We need the piece that joins a stool's seat mechanism to the top of its column, 20,000 a year.

Heights are from the underside of the mechanism's floor, on the column's axis. The column ends in a 1:20 taper, 28 mm across at 14 mm below the datum and narrowing to its top at 31 mm above. It holds by friction alone. The floor is 3 mm steel sheet with a 35.0 mm hole. A second 3 mm sheet has its underside 20 mm above the datum and a 33.0 mm hole. The piece must join both for good.

The worst load is 1,100 N down, 150 mm off the axis, so 165 Nm. A lever can sweep down to 29 mm above the datum. At the lowest seat height the column's collar comes to 15 mm below it. The mechanism is painted after welding; indoor use.

The piece must grip a taper, locate two sheets and join them for good, so it is a stepped steel ring, welded to both and turned from S235 tube, which welds readily.

A 37.5 mm collar, 4 mm high, takes the floor from below. The 34.8 mm body fits the floor's hole and ends in a shoulder at 20 mm, where the upper sheet rests round a 32.8 mm spigot. Both sheets thus find their height without a jig, and the sitter's weight bears on steps as well as on welds.

The length is 32 mm, from 4 mm below the datum to 28 mm above, which clears the lever. After the mouth's 0.6 mm chamfer, 31.4 mm of taper grips. The 165 Nm then presses with about 6 × 165,000 / (31.4² × 27) = 37 MPa at the ends, which mild steel bears.

Welding pulls the ring out of round, so the bore is finished to its 1:20 taper afterwards and masked from paint.

CAD program (CadQuery, mm):

```python
"""Socket. Grips the upper part of the DIN 4550 taper, 28 mm, 1 to 20. The mechanism's floor rests on its collar, the upper sheet on its shoulder. Its bore is finished after welding. z = 0 is its mouth, 4 mm below the underside of the mechanism's floor."""

import cadquery as cq

PRESS_FIT = 0.04  # the bore is drawn so much narrower than the column's taper, on the diameter
HUB_LOW = 100
CYLINDER_D = 28
CYLINDER_CONE = 45
TAPER = 1 / 20
LIFT_MIN = 315
RAISED = 84
TUBE_Z = HUB_LOW + 2  # the column's foot, above the ground
CYLINDER_TOP = TUBE_Z + LIFT_MIN + RAISED
HOUSING_Z = 470
SOCKET_Z, SOCKET_L, SOCKET_COLLAR_D, SOCKET_D, SOCKET_SPIGOT_D = 466, 32, 37.5, 34.8, 32.8
BRIDGE_Z = 490


def socket_bore(z):
    return (CYLINDER_D - PRESS_FIT - (SOCKET_Z + z - CYLINDER_TOP + CYLINDER_CONE) * TAPER) / 2


def socket_profile():
    """Outside from the top to the mouth, then the bore from the mouth to the top: radius, height."""
    collar, shoulder, top, c = HOUSING_Z - SOCKET_Z, BRIDGE_Z - SOCKET_Z, SOCKET_L, 0.6
    spigot, body, rim = SOCKET_SPIGOT_D / 2, SOCKET_D / 2, SOCKET_COLLAR_D / 2
    return ([(spigot - c, top), (spigot, top - c), (spigot, shoulder), (body, shoulder), (body, collar), (rim, collar), (rim, 0)],
            [(socket_bore(0) + c, 0), (socket_bore(c), c), (socket_bore(top), top)])


outside, bore = socket_profile()

result = (
    cq.Workplane("XZ")
    .polyline(outside + bore)
    .close()
    .revolve(360, (0, 0, 0), (0, 1, 0))
)
```
